Moving half of a folding hinge, at the inner end of a drone's arm. Datum: centre of the mating face, x outward along the arm, z along the pivot.

- Arm: a 40 mm carbon tube, starting at x = 14.5, bonded in and secured by two 3.2 mm rivets at x = 84.
- Fixed half: a flat face, 47 mm across, with a slot from z = -7 to 6.2, 9.2 mm deep. A 1 mm friction washer lies at the slot's bottom; a 9 mm bush presses from above. The pivot is a 6 mm shoulder at y = 12, held in two cheeks, above and below the slot. They are rounded 7 mm about the pivot, with 4.2 mm fillets at their feet, and so stand 7 mm out of the face, into this half.
- Locking collar: 48 mm bore; its lip, 44.4 mm bore, pulls toward the face at x = 18. Undone, it slides outward along this part as far as the rivets.
- The arm folds 106° toward +y and stops on the fixed half.
- A cable plug passes through a 24 mm hole at y = -7.5.
- Rotor thrust: 265 N, 628 mm out.
- Yearly need: 3,000.

265 N at 628 mm is 166 N m at the face. The collar carries it, so this half needs a true face and a shoulder behind it. The shoulder is turned from 7075-T6 bar in one chucking, with the tube's seat. The face and the lug that stands out from it are then milled, and the part is hard anodised against the sliding collar.

The land is 47.85 mm across and ends at x = 18 in the shoulder for the lip, with a 0.8 mm fillet at its root. Beyond it the sleeve is 44 mm, so the lip slides over it.

Further out the sleeve thins to 42.6 mm, where the bonded tube already shares the moment. Alone, the aluminium would see 157 N m / 1,630 mm³ = 96 MPa there. From x = 50 it is 44 mm again.

The lug is 12 mm thick, which leaves 0.2 mm beside the washer. Its hole is 6.1 mm: the play lets the collar, not the pivot, line up the halves. A relief at 53° forms the folded stop.

The model, in CadQuery:

```python
"""Hinge socket."""

import math
import cadquery as cq

CLEAR = {3: 3.4, 4: 4.5, 5: 5.5, 6: 6.1}  # clearance holes; the last, a close one, is the pivot's
RIVET_HOLE = 3.3
PIVOT_Y = 12
LUG_R = 7
LUG_W = 12
LUG_FILLET = 4.2
RECESS_DEPTH, RECESS_Y = 9.2, 1
FOLD = 106
LAND_D = 47.85
SLEEVE_D = 44
NECK_D = 42.6
TUBE_SEAT = 40.1
LAND_FILLET = 0.8
END_WALL = 14
LEAD_HOLE, LEAD_Y = 24, -7.5  # it passes an XT90 plug
SOCKET_L, SOCKET_LAND, SOCKET_BAND, SOCKET_RIVET = 90, 18, 48, 84
SOCKET_NECK = (28, 34)  # it begins where the bonded tube has taken up its share of the moment
RIVET_ANGLES = (45, 225)
PIVOT_D = 6

SIDES = (1, -1)


def outline(points):
    return cq.Sketch().polygon([*points, points[0]])


def knuckle_waste(s):
    """What is cut from the end of the fixed half (s = -1) or of this one (1), seen along the pivot: it leaves the mating face, the lug and the relief."""
    edge, far = LAND_D / 2 + 6, -s * 20
    half = math.radians(FOLD / 2)
    lug_ends = cq.selectors.NearestToPointSelector((0, PIVOT_Y - LUG_R, 0)) + cq.selectors.NearestToPointSelector(
        (s * LUG_R * math.sin(half), PIVOT_Y + LUG_R * math.cos(half), 0))
    return (
        outline([(0, -edge), (0, PIVOT_Y), (s * (edge - PIVOT_Y) * math.tan(half), edge), (far, edge), (far, -edge)])
        .push([(0, PIVOT_Y)])
        .circle(LUG_R, mode="s")
        .reset()
        .vertices(lug_ends)
        .fillet(LUG_FILLET)
        .reset()
    )


SOCKET_OUTSIDE = [(SOCKET_L, SLEEVE_D / 2 - 0.5), (SOCKET_L - 0.5, SLEEVE_D / 2), (SOCKET_BAND + 2, SLEEVE_D / 2), (SOCKET_BAND, NECK_D / 2), (SOCKET_NECK[1], NECK_D / 2),
                  (SOCKET_NECK[0], SLEEVE_D / 2), (SOCKET_LAND, SLEEVE_D / 2), (SOCKET_LAND, LAND_D / 2), (-LUG_R - 0.5, LAND_D / 2)]


def tube_seat(s, length):
    return [(s * END_WALL, 0), (s * END_WALL, TUBE_SEAT / 2), (s * (length - 0.5), TUBE_SEAT / 2), (s * length, TUBE_SEAT / 2 + 0.5)]


section = (
    outline([*SOCKET_OUTSIDE, (-LUG_R - 0.5, 0), *tube_seat(1, SOCKET_L)])
    .vertices(cq.selectors.NearestToPointSelector((SOCKET_LAND, SLEEVE_D / 2, 0)))
    .fillet(LAND_FILLET)
    .reset()
)
socket = cq.Workplane("XY").placeSketch(section).revolve(360, (0, 0, 0), (1, 0, 0))
socket = socket.cut(cq.Workplane("XY").placeSketch(knuckle_waste(1)).extrude(LAND_D, both=True))
for s in SIDES:
    recess = (
        cq.Workplane("XY", origin=(-20, RECESS_Y, s * LUG_W / 2))
        .rect(RECESS_DEPTH + 20, LAND_D - RECESS_Y, centered=False)
        .extrude(s * LAND_D)
        .edges("|Z")
        .fillet(LUG_FILLET)
    )
    socket = socket.cut(recess)
socket = socket.cut(cq.Workplane("YZ", origin=(-1, LEAD_Y, 0)).circle(LEAD_HOLE / 2).extrude(END_WALL + 2))
socket = socket.cut(cq.Workplane("XY", origin=(0, PIVOT_Y, 0)).circle(CLEAR[PIVOT_D] / 2).extrude(LUG_W, both=True))  # with play, so that the collar lines the halves up
rivet = cq.Workplane("XY", origin=(SOCKET_RIVET, 0, SLEEVE_D / 2)).circle(RIVET_HOLE / 2).extrude(-5)
for angle in RIVET_ANGLES:
    socket = socket.cut(rivet.rotate((0, 0, 0), (1, 0, 0), angle))

result = socket
```
